On the front rim of a floor robot stands a small infrared receiver that finds the charging dock. A clear lens, closed at the top, covers it. Shade that lens from above, so that lamps and sunlight don't dazzle the receiver.

The lens has a flat top, 18.0 mm across, 89.5 mm above the floor. Signals come in through its side, which must stay free over its whole height. The robot's scanning laser passes over this spot at 93.0 mm, and nothing may rise above 92 mm.

The piece is in plain view, gets wiped and knocked, and may not catch on curtains or fingers. It carries no other load. We build 100,000 robots a year, with one each.

Only 2.5 mm of height is free under the laser, so this is a plain disc, 1.5 mm thick. Its top lies at 91.0 mm, 2 mm below the beam, which leaves room for the beam's own height and a slight tilt.

Opaque, dark ABS stops light from above and can be glued to the lens. The disc is 18.6 mm across and so overhangs the lens by 0.3 mm all round. That hides the glued joint and small errors in centring, and doesn't shade the lens's side from signals that come in level.

The upper edge is rounded by 0.6 mm, so cloth and fingers slide off. The rim leans in by 0.1 mm for release from a simple two-plate mould, gated on the rim. The underside is flat and gives the adhesive the lens's whole top.

The part in OpenSCAD (millimetres):

```openscad
// Receiver cap. z counts up from its underside, which lies on the lens, 89.5 above the floor.

$fn = 96;

RECEIVER_D = 17.4;

bottom_r = RECEIVER_D / 2 + 0.6;
top_r = RECEIVER_D / 2 + 0.5;
height = 1.5;
rounding = 0.6;

// The side leans inwards; the rounding is tangent to it and to the top.
lean = atan((bottom_r - top_r) / height);
arc_z = height - rounding;
arc_x = bottom_r - arc_z * tan(lean) - rounding / cos(lean);
steps = 24;

rotate_extrude()
    polygon(concat(
        [[0, 0], [bottom_r, 0]],
        [for (i = [0 : steps])
            let (a = lean + (90 - lean) * i / steps)
            [arc_x + rounding * cos(a), arc_z + rounding * sin(a)]],
        [[0, height]]
    ));
```
